In our electric cylinder a ball screw with 10 mm lead pushes a piston, and something must stop the piston turning with the screw. That is your part. It sits in the piston's side and slides in a groove along the barrel.

Radii are from the cylinder's axis. The piston is 79 mm in diameter and 52 mm long, and a pocket may go down to a radius of 34 mm. The barrel's bore is 80 mm; its groove is 12 mm wide, hard anodised, with its floor at 44 mm. The screw's torque is 4.8 N m continuous and 14.3 N m at peak, in both directions, at sliding speeds up to 500 mm/s. Nobody can reach it for greasing. Play here turns into position error of the rod, so keep it small. 180 a year.

It slides for life without grease, so I mill it from PEEK strip, in a bearing grade with PTFE, graphite and carbon fibre in it. The fibre would wear bare aluminium, but the groove is hard anodised.

The key is 46 mm long, which leaves 3 mm of piston at each end, and its corners are rounded to 3 mm so that an end mill can cut the pocket. It presses into that pocket, 0.08 mm oversize. Its height of 9.7 mm reaches from the pocket's floor to 0.3 mm short of the groove's.

After roundings and chamfers, about 40 × 3.65 mm of flank bears on the groove, 146 mm². At a lever of 41 mm the continuous torque presses on it with 0.8 MPa and the peak with 2.4 MPa, which even acetal would take as mere pressure. Sliding dry, acetal would fall short: at 500 mm/s the continuous torque makes 0.8 × 0.5 = 0.4 MPa·m/s, and acetal with PTFE is good for only about 0.3 in lasting use. This PEEK is good for about 0.7. It costs many times as much, but there are only 5.2 cm³ of it in a key.

The width is 11.88 mm, so there is 0.12 mm of play. That lets the piston turn by 0.17°, and with a 10 mm lead the rod moves by only 0.005 mm.

The model, in CadQuery:

```python
"""Guide key: x runs along the cylinder, z outward from the pocket's floor, which is 34 mm from the cylinder's axis."""

import cadquery as cq

LEAD_IN = 0.5
WAY_W, WAY_Y = 12, 44  # the groove of the guide key, broached and hard anodised
GUIDE_L = 46
GUIDE_CORNER = 3
GUIDE_Y = 34
GUIDE_PLAY = 0.3
GUIDE_SIDE_PLAY = 0.12
GUIDE_W = WAY_W - GUIDE_SIDE_PLAY

# a bearing grade of PEEK with PTFE, graphite and carbon fibre in it, which needs no grease
key = (
    cq.Workplane("XY")
    .box(GUIDE_L, GUIDE_W, WAY_Y - GUIDE_Y - GUIDE_PLAY, centered=(True, True, False))
    .edges("|Z")
    .fillet(GUIDE_CORNER)
    .faces("|Z")
    .edges()
    .chamfer(LEAD_IN)
)

result = key
```
